This part hangs one leg of a walking robot from the crossbar and houses the one bearing on which the leg swings fore and aft. Measure from the hip axis. The crossbar has a slot 13.1 mm wide and 2 mm deep, whose floor is 61 mm above the axis; two M5 screws come down through it, 22 mm apart along the slot, and reach 11.3 mm below the floor. The bearing is 20 × 32 × 10 mm, and a 0.2 mm shim lies between its outer ring and the adapter. On the outboard side the gearmotor's adapter, 40 mm square, centres itself 1.8 mm deep in the bearing's seat and has four M3 threads on a 31 mm square. On the inboard side the leg swings 45° each way, 1 mm from the face. A 3 mm gauge pin must pass 20 mm below the axis to zero the joint. Loads are 14 N m of sideways tilt and 11 N m of drive torque. Two a year.

I mill it from 6061 flat bar as one plate, 13 mm thick to fill the crossbar's slot and 40 mm wide to match the adapter. It runs from 25 mm below the axis to 61 mm above.

The bearing's seat opens outboard and ends in a 1 mm lip with a 29.5 mm bore. The outer ring stands on that lip, and the adapter's spigot closes the seat behind it. The seat is held to an M7 fit, so the ring is pressed in.

The leg passes 1 mm away, so the four M3 heads are sunk in counterbores 6 mm deep. The gauge hole is reamed to 3 mm. Two M5 threads, 13 mm deep, go into the top; the part is stood upright for them.

Tilt bends the plate across its thickness. If the two 4 mm walls beside the seat had to carry all 14 N m, they would see 62 MPa, which 6061-T6 bears easily.

The part in CadQuery (millimetres):

```python
"""Hip bracket."""

import cadquery as cq

HIP_DROP = 75  # base of the body to the hip pitch axis
ADAPTER_R = 4.5
PLATE_T, PLATE_W, PLATE_NOSE = 13, 40, 25  # motor plates
CORNER_SCREWS = PLATE_W - 2 * ADAPTER_R  # four M3 from plate to adapter
BEARING_OD = 32
BEARING_SEAT = BEARING_OD - 0.01
LIP_D, LIP_T = 29.5, 1  # the outer ring stands on this lip of the plate
CBORE_D = 6
CORNER_CBORE_DEPTH = 6
ZERO_D, ZERO_HOLE = 3, (0, -20)  # reamed in plate and link: a gauge pin through both holds the joint straight while its counter is zeroed
LEAD_IN = 0.5
BLEND_R = 8
GROOVE_DEPTH = 2
CLEAR = {3: 3.4, 4: 4.5, 5: 5.5}
TAP_DRILL = {3: 2.5, 4: 3.3, 5: 4.2}
PITCH = {3: 0.5, 4: 0.7, 5: 0.8}
FLAT_T = 4  # plate between the crossbar and the robot's body
HIP_BAR = (320, 50, 12)
BRACKET_SCREWS, BRACKET_THREAD = 22, 13  # two M5
BRACKET_L = HIP_DROP - FLAT_T - HIP_BAR[2] + GROOVE_DEPTH


def tapped_holes(body, size, depth):
    """Blind tapped holes at the workplane's points, drilled three pitches deeper than their thread."""
    return body.cboreHole(TAP_DRILL[size], size, depth, depth + 3 * PITCH[size])


def bearing_seat(plate):
    """What a plate loses for its joint: the bearing's seat, four sunk screws and the zeroing hole. The link's side lies on z = 0."""
    r = BEARING_SEAT / 2
    seat = (
        cq.Workplane("XZ")
        .polyline([(0, 0), (LIP_D / 2, 0), (LIP_D / 2, LIP_T), (r, LIP_T), (r, PLATE_T - LEAD_IN), (r + LEAD_IN, PLATE_T), (0, PLATE_T)])
        .close()
        .revolve(360, (0, 0), (0, 1))
    )
    return (
        plate.cut(seat)
        .faces("<Z").workplane(origin=(0, 0, 0))
        .rarray(CORNER_SCREWS, CORNER_SCREWS, 2, 2)
        .cboreHole(CLEAR[3], CBORE_D, CORNER_CBORE_DEPTH)
        .faces(">Z").workplane(origin=(0, 0, PLATE_T))
        .pushPoints([ZERO_HOLE])
        .hole(ZERO_D)
    )


bracket = (
    cq.Workplane("XY")
    .box(PLATE_W, PLATE_NOSE + BRACKET_L, PLATE_T, centered=(True, False, False))
    .translate((0, -PLATE_NOSE, 0))
    .edges("|Z and <Y")
    .fillet(BLEND_R)
)
bracket = bearing_seat(bracket)
bracket = tapped_holes(
    bracket.faces(">Y")
    .workplane(origin=(0, BRACKET_L, PLATE_T / 2))
    .pushPoints([(k * BRACKET_SCREWS / 2, 0) for k in (-1, 1)]),
    5,
    BRACKET_THREAD,
)

result = bracket
```
